Two copper bars of a 48 V server busbar, one plus and one return, lie face to face and need something to keep them apart. Together they must form a blade 6 mm thick, and each bar's blade is 2.5 mm.

Measure from the steel back of the housing. An insulating liner covers the first 1 mm. The bars' facing sides run from 2.5 to 63 mm; the floor of a server's clip, between its jaws, comes to 68 mm. The bars are 1046 mm long, and the next pair follows after a 10 mm gap. Three clamping bolts cross the stack 29 mm from the back, at mid-length and 450 mm either side, in insulating sleeves 8 mm across.

It sees up to 60 V, warm copper and the bolts' clamping force, and must not feed a fire. Two go in each cabinet, so 2,000 a year.

The blade leaves exactly 6 - 2 × 2.5 = 1 mm, so this is a 1 mm film. Flame-retardant polycarbonate, V0, comes on a roll and is cut on a steel-rule die, holes included.

The film is wider than the copper. It runs from the liner, at 1 mm, to 65 mm, which is 2 mm past the blade's tip and still 3 mm short of the clip's floor. From bar to bar round the tip is then 2 + 1 + 2 = 5 mm. At 1056 mm it is 5 mm longer than the bars at each end and fills half the gap to the next pair.

Three 8.2 mm holes pass the sleeves. There the film ends level with holes of the same size in the copper, so the path between the bars is only its own 1 mm. That is the place to check in the voltage test.

The model, in CadQuery:

```python
"""Separator."""

import cadquery as cq

OU = 48
SLOTS = 44
BUSBAR_L = SLOTS * OU
BLADE_TIP = -63
SEPARATOR_T = 1
ZONE_L = BUSBAR_L / 2
ZONE_BOLTS = [(-29, z) for z in (-450, 0, 450)]
SLEEVE_HOLE = 8.2

y, nose = SEPARATOR_T / 2, BLADE_TIP - 2

result = (
    cq.Workplane("XZ")
    .moveTo((nose - 1) / 2, 0)
    .rect(-1 - nose, ZONE_L)
    .pushPoints(ZONE_BOLTS)
    .circle(SLEEVE_HOLE / 2)
    .extrude(y, both=True)
)
```
